Folding scissors in a pocket knife need the half that the handle holds.

Datum: pivot axis; x toward the point, y toward the handle's spring when folded, z = 0 the face against the other half. Pivot pin 1.96 mm, layer 1.15 mm thick.

The spring's arm bears at y = 2.45 folded and y = -2.45 unfolded, where its end, at x = 2.14, is the stop. It may lift 0.45 mm between. Folded, the jaw's back rests at (30, 2.75).

The other half turns on a 2.46 mm rivet shoulder at (25.2, -0.25). This part stops it 27 degrees open; its notch leaves room below z = 0 for 1.5 mm round (21.7, -1.3). Shut, its lever's end, which rises 0.35 mm above z = 0, lands at y = 1.0, x = 3.9 to 4.9. A return spring's rolled end, 1.59 mm across, sits at (4.6, -0.7). A packer 1.1 mm thick, with this part's outline as far as x = 7, is welded on below z = 0 before hardening and doubles the tang.

Cut: 12 mm. Thumb: 15 N on the lever, up to 20 mm behind the rivet. 20,000 a year.

Everything here lies in one flat layer, so the part is blanked from 420 stainless strip, hardened to 53 HRC and ground to 1.1 mm.

The tang has flats at 2.45 mm, a round of 2.9 mm and a shoulder at x = 2.2 for the spring's end. A shank 1.8 mm wide runs to the rivet. With the thumb 20 mm behind the rivet, it bends to 15 x (20 - 5.3) / 0.594 = about 370 MPa, well within hardened steel.

The open stop costs no extra piece: a punch pushes a peg, 1.5 mm across and 0.4 mm high, out of the inner face, leaving a dimple opposite. A lip at y = 1.0 catches the lever's end.

The return spring's seat is a 1.5 mm hole that breaks through the edge. Its mouth is about 1.2 mm, so the roll cannot slip out sideways. The jaw reaches 19.7 mm past the rivet, thins toward a 60 degree edge and keeps a flat inner face for shearing.

CAD program (FreeCAD, mm):

```python
"""Fixed half."""

import FreeCAD as App
import Part
from FreeCAD import Vector
from math import atan2, copysign, cos, hypot, radians, sin, sqrt, tan

STRIP = 1.2
TOOL_T = 1.1
BREAK_R = 0.3  # corners of blanked outlines
HOLE = 2
CAM_R, FLAT, SHOULDER, ROOT = 2.9, 2.45, 2.2, 2.35  # the flat falls away to the shoulder's root, so that the spring bears on the heel
HEEL = sqrt(CAM_R**2 - FLAT**2)
RIVET_X = 25.2
RIVET_Y = -0.25
RIVET_HOLE = 2.5
PEG_X, PEG_Y, PEG_D, PEG_H = -3.5, -1.05, 1.5, 0.4  # the fixed half's dimple, whose peg underneath stops the open jaws; as wide as a punch
JAW_L, JAW_BACK, JAW_BELLY_X, JAW_OVERLAP = 19.7, 3, 11, 0.4
THROAT_X, THROAT_Y, NOSE_X, CHEEK_X, CHEEK_R, CROTCH_X, CROTCH_R = 4, 1.5, 3.3, 2.8, 0.8, 5.3, 3
JAW_WEDGE, JAW_WEDGE_LAND, JAW_EDGE_ANGLE = 5, 0.55, 60
JAW_EDGE = (THROAT_X, -THROAT_Y), (2 * JAW_L - THROAT_X, THROAT_Y - 2 * JAW_OVERLAP)
SET = 0.15
JAW_BEVELS = [(*JAW_EDGE, JAW_WEDGE_LAND, JAW_WEDGE), (*JAW_EDGE, -SET, JAW_EDGE_ANGLE)]
SHANK_BACK, SHANK_W = 2.75, 1.8
LEVER_BACK = 2.55
LEVER_TIP_W = 1.3
SEAT_X, SEAT_Y, SEAT_D, PACKER_L = 4.6, -0.7, 1.5, 7  # keyhole for the return spring's rolled end, which the handle's side plates cover when open and shut; the packer's length
LIP_X0, LIP_X1, LIP_Y = 3.5, 4.9, RIVET_Y + LEVER_BACK - LEVER_TIP_W  # the lever's tip stops on this lip


def blank(points, middle):
    """A blank whose outline runs straight from point to point and closes with an arc through middle."""
    points = [Vector(x, y, 0) for x, y in points]
    arc = Part.Arc(points[-1], Vector(*middle, 0), points[0]).toShape()
    outline = Part.Wire(Part.makePolygon(points).Edges + [arc])
    return Part.Face(outline).extrude(Vector(0, 0, TOOL_T))


def round_corners(body, radius, *points):
    """Fillet the upright edges of a blank at the given corners of its outline."""
    corners = [Vector(x, y, TOOL_T / 2) for x, y in points]
    edges = [min(body.Edges, key=lambda e: e.CenterOfMass.distanceToPoint(c)) for c in corners]
    return body.makeFillet(radius, edges)


def bevel(start, end, z, angle):
    """What is ground away: the metal lies left of start-end and rises from z at angle, or falls if that is negative."""
    dx, dy = end[0] - start[0], end[1] - start[1]
    slope, rise = tan(radians(angle)), copysign(STRIP, angle)
    origin, left = Vector(*start, z), Vector(-dy, dx, 0).normalize()
    profile = [(-BREAK_R, -BREAK_R * slope), (rise / slope, rise), (-BREAK_R, rise)]
    points = [origin + left * u + Vector(0, 0, v) for u, v in profile]
    return Part.Face(Part.makePolygon(points + points[:1])).extrude(Vector(dx, dy, 0))


def jaw(back, length):
    """A scissor half about its rivet: the jaw lies toward +y, the shank's outer edge at y = -back."""
    nose, crotch, cheek = (NOSE_X, -SHANK_BACK), (-CROTCH_X, SHANK_W - back), (-CHEEK_X, JAW_BACK)
    # the belly's arc leaves the jaw's back tangentially
    run, drop = JAW_L - JAW_BELLY_X, JAW_BACK + JAW_OVERLAP
    belly_r = (run**2 + drop**2) / (2 * drop)
    half_angle = atan2(drop, run)
    belly = (JAW_BELLY_X + belly_r * sin(half_angle), JAW_BACK - belly_r * (1 - cos(half_angle)))
    body = blank(
        [
            (JAW_L, -JAW_OVERLAP),
            (THROAT_X, -THROAT_Y),
            nose,
            (0, -SHANK_BACK),
            (-CHEEK_X, -back),
            (-length, -back),
            (-length, SHANK_W - back),
            crotch,
            cheek,
            (JAW_BELLY_X, JAW_BACK),
        ],
        belly,
    )
    body = round_corners(body, CROTCH_R, crotch)
    return round_corners(body, CHEEK_R, cheek, nose)


def packer():
    """From the shoulder round the cam to the flat that faces the spring when shut, then over the lip to the shank."""
    back = SHANK_BACK - RIVET_Y
    lip = (SHOULDER, FLAT), (LIP_X0, LIP_Y), (LIP_X1, LIP_Y)
    body = blank(
        [
            (-HEEL, FLAT),
            *lip,
            (LIP_X1, SHANK_W - back),
            (PACKER_L, SHANK_W - back),
            (PACKER_L, -back),
            (SHOULDER, -back),
            (SHOULDER, -ROOT),
            (-HEEL, -FLAT),
        ],
        (-CAM_R, 0),
    )
    return round_corners(body, BREAK_R, *lip)


rivet = Vector(RIVET_X, RIVET_Y, 0)
half = packer().fuse(jaw(SHANK_BACK, RIVET_X - PACKER_L).translated(rivet)).removeSplitter()
peg = rivet + Vector(PEG_X, PEG_Y, 0)
for tool in (
    Part.makeCylinder(HOLE / 2, TOOL_T),
    Part.makeCylinder(SEAT_D / 2, TOOL_T, Vector(SEAT_X, SEAT_Y, 0)),
    Part.makeCylinder(RIVET_HOLE / 2, TOOL_T, rivet),
    Part.makeCylinder(PEG_D / 2, PEG_H, peg + Vector(0, 0, TOOL_T - PEG_H)),
):
    half = half.cut(tool)
for cut in JAW_BEVELS:
    half = half.cut(bevel(*cut).translated(rivet))
half = half.fuse(Part.makeCylinder(PEG_D / 2, PEG_H, peg - Vector(0, 0, PEG_H)))

result = half.removeSplitter()
Part.show(result)
```
